The last gear of a toy robot's drive sits on a 1.5 mm axle and is turned by a 10-tooth pinion of module 0.3 and profile shift +0.3, 3 mm wide and 5.3 mm away, at a ratio of 2.5. It drives a 5 mm hub whose end has six 45 degree grooves, 0.35 mm deep, and a spring 2.3 mm across presses it there with 2.2 N. The drive stalls at 2.6 mN m, which must pass, but a hand that forces the wheels round must make it slip at about 6. Inside the hub's end, 0.05 mm below its face, sits a 2.4 mm flange of the axle, which the ridges must clear. Between the hub's end and a fixed rib there is 2.55 mm, the axle can shift another 0.3 mm, grease is present, and the yearly need is 200,000.

The ratio asks for 25 teeth. The gear is moulded in acetal with teeth and ridges in one half of the mould, so they stay true to each other. A 1.6 mm bore leaves it free to turn and slide on the axle.

Six ridges, 0.4 mm high with 45 degree flanks, enter the hub's grooves. At a mean radius of 1.9 mm the spring holds 2.2 × 1.9 = 4.2 mN m without friction and about 6 with it, so a stalled motor never slips. The teeth then carry 6 / 3.75 = 1.6 N, which on a face of 2.2 mm is about 7 MPa.

To ride out, the gear must move 0.35 mm. The rib stops it after 0.3 mm, and the axle's own shift gives the rest. The gate is sunk 0.6 mm into the spring's side, so its stub stays below that face.

The part in build123d (millimetres):

```python
"""Axle gear. Loose on the axle: it drives the hub through its ridges, and rides out of their grooves if a hand forces the wheels round.

z runs along the axle from the robot's middle: the hub's end is at z = -3.75 and the fixed rib at z = -1.2.
"""

import math
from build123d import *

MODULE = 0.3
GEAR_TEETH = 25
GEAR_SHIFT = -0.1
AXLE_D = 1.5
GEAR_SLANT = 140
GEAR_FACE = -1.5
GEAR_BACK = -3.7
JOURNAL_D = 5
JOURNAL_END = -5.6
RIDGES, RIDGE_H, RIDGE_TOP, RIDGE_BORE = 6, 0.4, 0.2, 2.8
GATE_RING, GATE_SINK = 2, 0.6
SIDE = Plane.YZ
PLAN = Plane.XY
CUT = Mode.SUBTRACT


def tan(degrees):
    return math.tan(math.radians(degrees))


def polar(radius, degrees):
    return radius * math.cos(math.radians(degrees)), radius * math.sin(math.radians(degrees))


def side_of(a, b, bulge):
    """For the line or arc from a to b: how far a point lies outside it, and its outward direction there."""
    out = (b - a) / abs(b - a) * -1j
    if not bulge:
        return lambda p: (((p - a) / out).real, out)
    radius = (abs(b - a) ** 2 / 4 + bulge**2) / (2 * bulge)
    centre, way = (a + b) / 2 + out * (bulge - radius), math.copysign(1, bulge)
    return lambda p: (way * abs(p - centre) - radius, way * (p - centre) / abs(p - centre))


def meeting(first, second, near, inset):
    """Where two sides meet once both are moved in by inset."""
    for _ in range(12):
        (d1, n1), (d2, n2) = first(near), second(near)
        turn = (n2 / n1).imag
        near += 1j * ((d1 + inset) * n2 - (d2 + inset) * n1) / turn if abs(turn) > 0.02 else -(d1 + inset) * n1
    return near


def outline(corners, inset=0.0):
    """A face through corners (x, y, corner radius, bulge of the next side); bulges and insets need them anticlockwise."""
    corners = [(complex(c[0], c[1]), *(*c, 0, 0)[2:4]) for c in corners]
    sides = [side_of(a[0], b[0], a[2]) for a, b in zip(corners, corners[1:] + corners[:1])]
    bends = []
    for k, (point, radius, _) in enumerate(corners):
        before, after = sides[k - 1], sides[k]
        way = math.copysign(1, (after(point)[1] / before(point)[1]).imag)
        radius = radius and way * max(radius - way * inset, 0.1)
        centre = meeting(before, after, point, inset + radius)
        n1, n2 = before(centre)[1], after(centre)[1]
        bends.append([centre + radius * n for n in (n1, (n1 + n2) / abs(n1 + n2), n2)])
    spots = lambda *points: [(p.real, p.imag) for p in points]
    edges = []
    for (_, radius, bulge), side, bend, following in zip(corners, sides, bends, bends[1:] + bends[:1]):
        a, b = bend[2], following[0]
        crest = (a + b) / 2 + 1j * (a - b) / abs(a - b) * bulge
        off, out = side(crest)
        edges += [Edge.make_three_point_arc(*spots(*bend))] if radius else []
        edges.append(Edge.make_three_point_arc(*spots(a, crest - (off + inset) * out, b)) if bulge else Edge.make_line(*spots(a, b)))
    return Face(Wire(edges))


def prism(plane, corners, start, end, draft=0.0, inset=0.0):
    """An outline drawn at depth start and extruded to depth end; a draft narrows it on the way, a negative one widens it."""
    face = plane.offset(start) * outline(corners, inset)
    if not draft:
        return Solid.extrude(face, plane.z_dir * (end - start))
    far = plane.offset(end) * outline(corners, inset + abs(end - start) * tan(draft))
    return Solid.make_loft([face.outer_wire(), far.outer_wire()], ruled=True)


def rod(plane, at, d, start, end, draft=0.0):
    """A round of diameter d at depth start, running to depth end."""
    base = Plane(plane.from_local_coords((*at, start)), plane.x_dir, plane.z_dir * (end - start))
    length = abs(end - start)
    return Solid.make_cone(d / 2, d / 2 - length * tan(draft), length, base) if draft else Solid.make_cylinder(d / 2, length, base)


def turned(corners, plane=PLAN, at=(0, 0)):
    """A profile of (radius, depth) revolved about the plane's normal."""
    origin = plane.from_local_coords((*at, 0))
    return Solid.revolve(Plane(origin, plane.x_dir, -plane.y_dir) * outline(corners), 360, Axis(origin, plane.z_dir))


def peg(*sizes, mode=Mode.ADD, **more):
    """Feature: a boss, or with mode CUT a hole."""
    add(rod(*sizes, **more), mode=mode)


def involute_gear(teeth, shift=0.0, turn=0.0):
    """A 20 degree involute outline with a tooth on the angle turn."""
    pitch, pressure = MODULE * teeth / 2, math.radians(20)
    base, root, tip = pitch * math.cos(pressure), pitch + MODULE * (shift - 1.25), pitch + MODULE * (shift + 1)
    involute = lambda a: math.tan(a) - a
    thick = (MODULE * (math.pi / 2 + 2 * shift * math.tan(pressure)) - 0.02) / (2 * pitch) + involute(pressure)
    half = lambda r: math.degrees(thick - involute(math.acos(min(base / r, 1))))
    radii = [root + (tip - root) * k / 4 for k in range(5)]
    edges = []
    for k in range(teeth):
        at, following = turn + 360 * k / teeth, turn + 360 * (k + 1) / teeth
        up, down = [polar(r, at - half(r)) for r in radii], [polar(r, at + half(r)) for r in radii[::-1]]
        edges += [Edge.make_spline([Vector(p) for p in up]), Edge.make_line(up[-1], down[0]), Edge.make_spline([Vector(p) for p in down]),
                  Edge.make_line(down[-1], polar(root, following - half(root)))]
    return Face(Wire(edges))


def teeth(count, start, end, shift=0.0, turn=0.0):
    """Feature: a spur gear from z = start up to end."""
    extrude(PLAN.offset(start) * involute_gear(count, shift, turn), end - start, dir=(0, 0, 1))


def ridges(face):
    """The overload clutch's ridges, from that face toward the hub."""
    foot = RIDGE_TOP / 2 + RIDGE_H
    ridge = prism(SIDE, [(-foot, face), (-RIDGE_TOP / 2, face - RIDGE_H), (RIDGE_TOP / 2, face - RIDGE_H), (foot, face)], RIDGE_BORE / 2 - 0.3, JOURNAL_D)
    return [ridge.rotate(Axis.Z, 360 * k / RIDGES) for k in range(RIDGES)]


ring = rod(PLAN, (0, 0), JOURNAL_D - 0.2, GEAR_BACK, JOURNAL_END) - rod(PLAN, (0, 0), RIDGE_BORE, GEAR_BACK, JOURNAL_END)
with BuildPart() as gear:
    teeth(GEAR_TEETH, GEAR_BACK, GEAR_FACE, GEAR_SHIFT, GEAR_SLANT + 180 / GEAR_TEETH)
    add([ridge & ring for ridge in ridges(GEAR_BACK)])
    peg(PLAN, (0, 0), AXLE_D + 0.1, GEAR_FACE, GEAR_BACK, mode=CUT)
    sink = (-0.4, 0), (-0.35, GATE_SINK), (0.35, GATE_SINK), (0.4, 0)  # for the gate
    add(turned([(GATE_RING + r, GEAR_FACE - deep) for r, deep in sink]), mode=CUT)

result = gear.part
```
